- The pin on which an animatronic head nods, ±15°, over a cross-shaped gimbal piece.
- Datum: the joint's centre, with x along the pin.
- The cross has a 4.2 mm bore from x = -6.8 to 6.8 and turns on the pin.
- The head's frame has a plastic boss on each side. The left one is bored 3.96 from x = 7 to 14, the right one 4.1 from -7 to -14. The left boss ends in a flat face 8.8 across.
- It goes in from the left as the last piece, once frame and cross are lined up, and must not wander out.
- Worst load: someone lifts the whole figure by its head. A stop then pushes the cross with 340 N, and 35 N of weight hang on it, so take 375 N across the pin. Tipped sideways instead, 7.4 N m passes through the pin from frame to cross.
- Dry, indoors. 40,000 a year.

The bores settle the shank: 4 mm, pressed with 0.04 mm of grip into the left boss, easy in the right one, and with 0.2 mm of play in the cross. It is 28 mm long, so it fills both bosses from face to face.

Spread evenly, 375 N bends the pin by 188 × 7.1 = 1330 N mm in the middle. Tipped sideways, each boss takes 7400 / 21 = 352 N, and 352 × 3.7 = 1300 N mm act at the cross's edge. On a 4 mm round either is over 200 MPa, which calls for steel.

A 7 mm head, 1.6 high, bears on the left boss and sets the depth when the pin is pushed home. It stays inside the boss's 8.8 mm face, and its top is domed. The tip narrows by 0.2 mm on the radius over 0.4 mm, to find three bores in a row. A headed shank of this shape is two blows on a cold header, with no turning. A 6 mm knurl, not modelled, is rolled on under the head to help it stay in; nickel plating keeps it clean.

The model, in CadQuery:

```python
"""Nod pin, drawn upright: z runs along the brief's x, and z = 0 is the left boss's end face, at x = 14."""

import cadquery as cq

GIMBAL_PIN = 4
NOD_PIN_L = 28
HEADED_PINS = {  # shank's diameter and length, head's diameter and height, length of the knurl under the head
    "Nod pin": (GIMBAL_PIN, NOD_PIN_L, 7, 1.6, 6)}


def pin_profile(name):
    """Radius and height round a headed pin, from its tip; the head bears on z = 0."""
    d, length, head, high, _ = HEADED_PINS[name]
    return [(0, -length), (d / 2 - 0.2, -length), (d / 2, 0.4 - length), (d / 2, 0), (head / 2, 0), (head / 2, 0.4 * high),
        (0.4 * head, 0.75 * high), (head / 4, high), (0, high)]


def make_headed_pin(name):
    return cq.Workplane("XZ").polyline(pin_profile(name)).close().revolve(360, (0, 0), (0, 1))


result = make_headed_pin("Nod pin")
```
